The little finger needs something to lie on behind the finger ring of a pair of hairdressing shears. Please design that support. The finger is up to 15 mm wide and can push 30 N sideways, 16.75 mm out from the ring.

The datum is a small flat on the outside of the steel ring. In its middle is a hole with a plain mouth of 2.8 mm diameter, 0.9 mm deep, then an M2.5 x 0.45 thread that breaks into the finger opening 2.8 mm below the flat. Nothing may stick out there. A bought O-ring, 3 mm inside with a 0.8 mm cord, goes between support and flat, squeezed to 0.65 mm.

Some stylists don't want the support, so it must come off by hand. It gets wet and is wiped with disinfectant. We need 20,000 a year.

Bending at the root settles the shape. If the M2.5 thread carried it, 30 N would put over 700 MPa into its 1.95 mm core. So a 3.2 mm collar passes through the O-ring and seats on the flat, where 30 N x 16.75 mm gives 156 MPa. The collar is 0.65 mm high, which also fixes the O-ring's squeeze.

The pin is 17.2 mm long, enough for the finger's width. It narrows from 4.2 mm at the foot to 3.3 mm, then flares to a 6 mm domed end that keeps the finger from slipping off. The waist sees only about 90 MPa.

A waist between two larger diameters suits turning from bar, and it is open enough for an ordinary tool. The material is stainless 420, hardened and tempered tough, then polished for the skin. The stud is 2.8 mm long and ends level with the ring's opening. Its first 0.9 mm is plain. The corner between foot and collar has a 0.2 mm radius, but the one under the collar has only 0.1 mm. A 0.2 mm radius there would spread the stud to 2.9 mm, and the hole's mouth is 2.8 mm, so it would catch the mouth's rim just before the collar seats. With 0.1 mm it is 2.7 mm across and clears the mouth.

The model, in CadQuery:

```python
"""Finger rest."""

import math

import cadquery as cq

STUD_M = 2.5
STUD_L = 2.8
COLLAR_D = 3.2
ROOT_R = 0.2  # between foot and collar
STUD_ROOT_R = 0.1  # under the collar, to clear the hole's 2.8 mouth
REST_L, REST_DOME, REST_FOOT_D, REST_END_D, REST_WAIST_D, REST_WAIST_AT = 17.2, 1.1, 4.2, 6, 3.3, 5.7
CORD_SQUEEZED = 0.65
CHAMFER = 0.3  # on the points of threads


def rest_section():
    """Half of the finger rest. Z = 0 is the foot, which bears on the O-ring; the ring's flat is at z = -CORD_SQUEEZED."""
    seat, point = -CORD_SQUEEZED, -CORD_SQUEEZED - STUD_L
    dome_r = ((REST_END_D / 2) ** 2 + REST_DOME**2) / (2 * REST_DOME)
    dome_x = REST_END_D / 4
    dome_z = REST_L - dome_r + math.sqrt(dome_r**2 - dome_x**2)
    return (
        cq.Workplane("XZ")
        .moveTo(0, REST_L)
        .threePointArc((dome_x, dome_z), (REST_END_D / 2, REST_L - REST_DOME))
        .threePointArc((REST_WAIST_D / 2, REST_WAIST_AT), (REST_FOOT_D / 2, 0))
        .lineTo(COLLAR_D / 2 + ROOT_R, 0)
        .tangentArcPoint((COLLAR_D / 2, -ROOT_R), relative=False)
        .lineTo(COLLAR_D / 2, seat)
        .lineTo(STUD_M / 2 + STUD_ROOT_R, seat)
        .tangentArcPoint((STUD_M / 2, seat - STUD_ROOT_R), relative=False)
        .lineTo(STUD_M / 2, point + CHAMFER)
        .lineTo(STUD_M / 2 - CHAMFER, point)
        .lineTo(0, point)
        .close()
    )


rest = rest_section().revolve(360, (0, 0, 0), (0, 1, 0))

result = rest
```
